Design the cover for the right-hand end of an air cylinder; 5,000 a year. Positions are from the bore's axis, looking at the cylinder's end from outside. The bore is 80 mm. The aluminium body's end is a stepped outline 102 mm wide and 108 mm high, with four M6 threads, 14 mm deep, on a 72 mm square. A 4 mm air duct opens in the end face, 36.2 mm to the left and 25.9 mm down, outside the bore.

The cap must lead air from that duct to the piston and seal both openings together. At the end of its stroke the piston's face comes within 0.5 mm of the joint, and air must still reach it to push it back. Pressure can rise to 8 bar, which on the bore alone is 4.0 kN. It stands outdoors.

One casting has to close the bore and turn the air round a corner. At this volume it is die cast in A380, which forms the hollow and pockets with their draft, then machined and powder coated.

The plate follows the body's outline and is 8.5 mm thick, 7.7 mm under the screws. Pockets from behind bring its solid parts down to about 4 mm, for even walls. A hollow cup rises from it to 29.5 mm. Its 4 mm end bears 8 bar at about 0.75 x 0.8 x 33.7² / 4² = 43 MPa.

A channel 4 mm wide and deep runs from the duct into the hollow, which spreads the air over the piston's face even at the end of the stroke. One groove, 2.5 x 1.6 mm, loops round bore and duct together, so a single seal closes both. Within it 8 bar on 5,600 mm² gives 4.5 kN, or 1.1 kN for each M6 screw.

The part in CadQuery (millimetres):

```python
"""Right cap."""

from math import acos, atan2, cos, degrees, dist, hypot, sin
import cadquery as cq

CLEAR = {4: 4.5, 5: 5.5, 6: 6.6, 8: 9, 10: 11, 12: 13.5}
GROOVE_W = 2.5
GROOVE_H = 1.6
ACT_BASE = -54.5
ACT_TOP = 53.5
SIDE = 45
SHOULDER = 44
AIR_FACE = -57
SECTION = [(-35, ACT_BASE, 1), (35, ACT_BASE, 1), (35, -SHOULDER, 2), (SIDE, -SHOULDER, 4), (SIDE, SHOULDER, 4),
           (23, SHOULDER, 4), (23, ACT_TOP, 2.5), (-23, ACT_TOP, 2.5), (-23, SHOULDER, 4), (-SIDE, SHOULDER, 2.5),
           (-SIDE, 1.5, 4), (AIR_FACE, 1.5, 2), (AIR_FACE, -SHOULDER, 2), (-35, -SHOULDER, 2)]  # x, y, corner radius
DUCT, DUCT_D = (-36.2, -25.9), 4  # the body's air duct: centre and diameter
CAP_T, CAP_H, CAP_D, CAP_WALL, CAP_SCREWS, CAP_SEAL_R = 8.5, 29.5, 78, 4, 72, 41.8
WALL = 4


def level(z):
    return cq.Workplane("XY", origin=(0, 0, z))


def polar(r, a):
    return r * cos(a), r * sin(a)


def rounded(corners):
    """An outline from (x, y, corner radius) points."""
    points = [c[:2] for c in corners]
    outline = cq.Sketch().polygon(points + points[:1])
    for x, y, r in corners:
        if r:
            outline.vertices(cq.selectors.NearestToPointSelector((x, y, 0))).fillet(r).reset()
    return outline


def cap_seal_line(grow=0):
    """Round the bore and the air duct."""
    reach, way = hypot(*DUCT), atan2(DUCT[1], DUCT[0])
    big, small = CAP_SEAL_R + grow, DUCT_D / 2 + 1.8 + grow
    ways = [way + s * acos((big - small) / reach) for s in (-1, 1)]
    a, b = (polar(big, w) for w in ways)
    c, d = ((DUCT[0] + small * cos(w), DUCT[1] + small * sin(w)) for w in ways)
    return (
        cq.Workplane("XY")
        .moveTo(*a)
        .lineTo(*c)
        .threePointArc(polar(reach + small, way), d)
        .lineTo(*b)
        .threePointArc(polar(-big, way), a)
        .close()
    )


def seal_groove(line, width, depth):
    return line(width / 2).extrude(depth).cut(line(-width / 2).extrude(depth))


def cap_casting():
    body = (
        cq.Workplane("XY")
        .placeSketch(rounded(SECTION))
        .extrude(CAP_T, taper=2)
        .faces(">Z").edges().fillet(0.6)
        .copyWorkplane(level(CAP_T))
        .circle(CAP_D / 2)
        .extrude(CAP_H - CAP_T, taper=4)
        .faces(">Z").edges().fillet(3.5)
        .edges(cq.selectors.RadiusNthSelector(-1)).fillet(2)
    )
    hollow = (
        cq.Workplane("XY")
        .circle(CAP_D / 2 - CAP_WALL + 0.5)
        .extrude(CAP_H - CAP_WALL, taper=4)
        .faces(">Z").edges().fillet(2)
    )
    # pockets keep the plate's walls even
    pockets = (
        cq.Workplane("XY")
        .pushPoints([(0, 48.2), (0, -48.7)])
        .slot2D(38, 4)
        .extrude(CAP_T - WALL, taper=5)
        .pushPoints([(-50.5, -21)])
        .slot2D(38, 6, 90)
        .extrude(CAP_T - WALL, taper=5)
        .faces(">Z").edges().fillet(0.8)
    )
    return body.cut(hollow).cut(pockets)


AIR_NOTCH = [DUCT, (0.7 * DUCT[0], 0.7 * DUCT[1])]  # from the duct into the cap
CAP_SEAT, CAP_SEAT_D = CAP_T - 0.8, 12

notch = (
    cq.Workplane("XY")
    .pushPoints([((AIR_NOTCH[0][0] + AIR_NOTCH[1][0]) / 2, (AIR_NOTCH[0][1] + AIR_NOTCH[1][1]) / 2)])
    .slot2D(dist(*AIR_NOTCH) + DUCT_D, DUCT_D, degrees(atan2(DUCT[1], DUCT[0])))
    .extrude(DUCT_D)
)

result = (
    cap_casting()
    .cut(seal_groove(cap_seal_line, GROOVE_W, GROOVE_H))
    .cut(notch)
    .copyWorkplane(level(CAP_T))
    .rarray(CAP_SCREWS, CAP_SCREWS, 2, 2)
    .cboreHole(CLEAR[6], CAP_SEAT_D, CAP_T - CAP_SEAT)
)
```
